- Datum: the mounting face of a servomotor, counting along its shaft.
- Shaft: 24 mm, with a shoulder at 18 mm, an 8 mm key and an M8 thread in its end at 72 mm. A washer of 28 mm and a screw hold the part.
- It drives a wheel of 76 teeth, module 2, 20°, whose axis is 105 mm away and whose teeth lie from 58 to 74 mm.
- Two more wheels turn on that same axis: 73 mm outer radius from 40 to 56 mm, and 68 mm from 22 to 38 mm. The motor comes and goes along its shaft with this part on it, past both.
- Peak torque 25 N m, reversing, up to 3,900 rpm, in grease.
- 1,200 a year.

The wheel and the axis distance leave 2 × 105 / 2 − 76 = 29 teeth. The tip diameter is then 62 mm, and 105 − 73 − 31 = 1 mm remains to the larger wheel in the way, so the motor can be changed without opening the gear case.

At 25 N m the teeth carry 25 / 0.029 = 860 N. With a 16 mm face the root sees about 75 MPa, low for case-hardened 16MnCr5, so the flanks can stay as hobbed.

Behind the teeth the body shrinks to a 38 mm hub. That clears the nearest wheel by 13 mm in running and leaves 3.2 mm of wall at the keyway's corners. The part runs from the shaft's shoulder at 18 mm to 74 mm, 2 mm past the shaft's end, so the washer clamps the pinion and not the shaft. The keyway is broached right through; the bore is ground after hardening.

CAD program (build123d, mm):

```python
"""J4 pinion."""

import math
from typing import NamedTuple
from build123d import *

SLIP = 0.04
MOTOR_KEY_WAY = 3.3
SPLINES = 4
SPLINE_WIDTH = 6
SPLINE_HEIGHT = 2
SPLINE_ROOM = 0.5


def polar(radius, angle):
    return radius * math.cos(math.radians(angle)), radius * math.sin(math.radians(angle))


def corners_of(length, width, x=0, y=0):
    return [(x + i * length / 2, y + j * width / 2) for i, j in ((-1, -1), (1, -1), (1, 1), (-1, 1))]


class Motor(NamedTuple):
    square: float
    corner: float
    length: float
    pilot: float
    circle: float
    screw: int
    flange: float
    shaft: float
    collar: float
    reach: float
    key: float
    rotor: float
    bearing: tuple
    socket: float


class Bearing(NamedTuple):
    bore: float
    outside: float
    width: float


WRIST_MOTOR = Motor(square=130, corner=38, length=196, pilot=110, circle=145, screw=8, flange=12, shaft=24, collar=18, reach=72, key=8, rotor=72, bearing=Bearing(30, 62, 16), socket=28)
GEAR_MODULE = 2.5
BACKLASH = 0.1
MOTOR_PLATE_X = 122
WRIST_MODULE, WRIST_TEETH = 2, {"J4": (29, 76), "J5": (34, 71), "J6": (39, 66)}  # the wheels are stepped, so each pinion passes those behind its own
GEAR_WIDTH, GEAR_X = 16, {"J4": 48, "J5": 66, "J6": 84}  # front faces of the three wheels


def on_z(z, way=1, x=0, y=0):
    return Plane((x, y, z), x_dir=(1, 0, 0), z_dir=(0, 0, way))


def outline(points):
    """A face through corners (x, y) or (x, y, radius)."""
    turns = []
    for before, here, after in zip([points[-1], *points], points, [*points[1:], points[0]]):
        corner = Vector(here[:2])
        if len(here) == 2:
            turns.append([corner])
            continue
        back, on = (Vector(before[:2]) - corner).normalized(), (Vector(after[:2]) - corner).normalized()
        half = math.radians(back.get_angle(on)) / 2
        leg, crown = here[2] / math.tan(half), here[2] / math.sin(half) - here[2]
        turns.append([corner + back * leg, corner + (back + on).normalized() * crown, corner + on * leg])
    edges = []
    for turn, following in zip(turns, [*turns[1:], turns[0]]):
        if len(turn) == 3:
            edges.append(Edge.make_three_point_arc(*turn))
        edges.append(Edge.make_line(turn[-1], following[0]))
    return Face(Wire(edges))


def spin(profile, plane=Plane.XY, mode=Mode.ADD):
    """Revolves corners (radius, height) about the plane's normal."""
    revolve(plane * (Plane.XZ * outline(profile)), Axis(plane.origin, plane.z_dir), mode=mode)


def machine(cuts):
    for cut in cuts.values():
        add(cut.cutters(), mode=Mode.SUBTRACT)


class Turned(NamedTuple):
    """Steps (diameter, up to this height) of the outside and of the bore, from the start on."""
    start: float
    outside: list
    inside: list = []
    edge: float = 0.5

    def contour(self, steps, outward):
        """Corners (radius, height) along the steps, with a chamfer on each free edge but those of a drilled hole."""
        points, heights = [], [self.start, *(to for _, to in steps)]
        for k, (d, to) in enumerate(steps):
            free = [d > 10 and (not 0 <= j < len(steps) or outward * (d - steps[j][0]) > 3 * self.edge) for j in (k - 1, k + 1)]
            r, eased_r = d / 2, d / 2 - outward * self.edge
            points += [(eased_r, heights[k]), (r, heights[k] + self.edge)] if free[0] else [(r, heights[k])]
            points += [(r, to - self.edge), (eased_r, to)] if free[1] else [(r, to)]
        return points

    @property
    def end(self):
        return self.outside[-1][1]

    def profile(self):
        return self.contour(self.outside, 1) + self.contour(self.inside or [(0, self.end)], -1)[::-1]


PRESSURE_ANGLE = 20


class Spur(NamedTuple):
    module: float
    teeth: int
    blank: Turned
    keyway: tuple = ()  # width, reach from the axis, up to this height
    spline: tuple = ()  # shaft's diameter, up to this height

    @property
    def rim(self):
        """The heights between which the teeth lie."""
        heights = [self.blank.start, *(to for _, to in self.blank.outside)]
        k = [d for d, _ in self.blank.outside].index(tip_diameter(self.teeth, self.module))
        return heights[k], heights[k + 1]


def tip_diameter(teeth, module=GEAR_MODULE):
    return module * (teeth + 2)


def gap_angle(radius, module, teeth):
    """Half of the gap between two involute teeth at a radius, in degrees."""
    pressure = math.radians(PRESSURE_ANGLE)
    roll = math.acos(min(1, module * teeth / 2 * math.cos(pressure) / radius))
    return math.degrees((math.pi / 2 + BACKLASH / module) / teeth + math.tan(roll) - roll - math.tan(pressure) + pressure)


def cut_keyway(start, width, reach, to):
    extrude(on_z(start) * outline(corners_of(reach, width, reach / 2)), to - start, dir=(0, 0, 1), mode=Mode.SUBTRACT)


def spline_bore(shaft):
    with BuildSketch() as sketch:
        Circle((shaft + SPLINE_ROOM) / 2)
        with PolarLocations(shaft / 2, SPLINES):
            Rectangle(4 * SPLINE_HEIGHT, SPLINE_WIDTH - 2 * SLIP, mode=Mode.SUBTRACT)
        Circle(shaft / 2 - SPLINE_HEIGHT)
    return sketch.face()


def motor_keyway(motor, to):
    return motor.key, motor.shaft / 2 + MOTOR_KEY_WAY, to


PINION_END = WRIST_MOTOR.reach + 2


def wrist_pinion(axis):
    far = MOTOR_PLATE_X - GEAR_X[axis]
    steps = [(38, far - GEAR_WIDTH), (tip_diameter(WRIST_TEETH[axis][0], WRIST_MODULE), far), (38, PINION_END)]
    blank = Turned(WRIST_MOTOR.collar, steps if far < PINION_END else steps[:2], [(WRIST_MOTOR.shaft, PINION_END)])
    return Spur(WRIST_MODULE, WRIST_TEETH[axis][0], blank, motor_keyway(WRIST_MOTOR, PINION_END))


gear = wrist_pinion("J4")
cuts = None

pitch, (low, high) = gear.module * gear.teeth / 2, gear.rim
root, tip = pitch - 1.25 * gear.module, pitch + 1.2 * gear.module
foot = max(root, pitch * math.cos(math.radians(PRESSURE_ANGLE)))
radii = [foot + (tip - foot) * (k / 5) ** 1.5 for k in range(6)]
with BuildPart() as part:
    spin(gear.blank.profile())
    with BuildSketch(mode=Mode.PRIVATE) as gap:
        with BuildLine():
            flanks = [[polar(r, side * gap_angle(r, gear.module, gear.teeth)) for r in (root, *radii)] for side in (1, -1)]
            for flank in flanks:
                Spline(flank[1:])
                if foot > root:
                    Line(flank[:2])
            Line(flanks[0][-1], flanks[1][-1])
            ThreePointArc(flanks[0][0], (root, 0), flanks[1][0])
        make_face()
    with BuildSketch(on_z(low)):
        with PolarLocations(0, gear.teeth, 180 / gear.teeth):
            add(gap.sketch)
    extrude(amount=high - low, mode=Mode.SUBTRACT)
    if gear.keyway:
        cut_keyway(gear.blank.start, *gear.keyway)
    if gear.spline:
        extrude(on_z(gear.blank.start) * spline_bore(gear.spline[0]), gear.spline[1] - gear.blank.start, dir=(0, 0, 1), mode=Mode.SUBTRACT)
    machine(cuts or {})

result = part.part
```
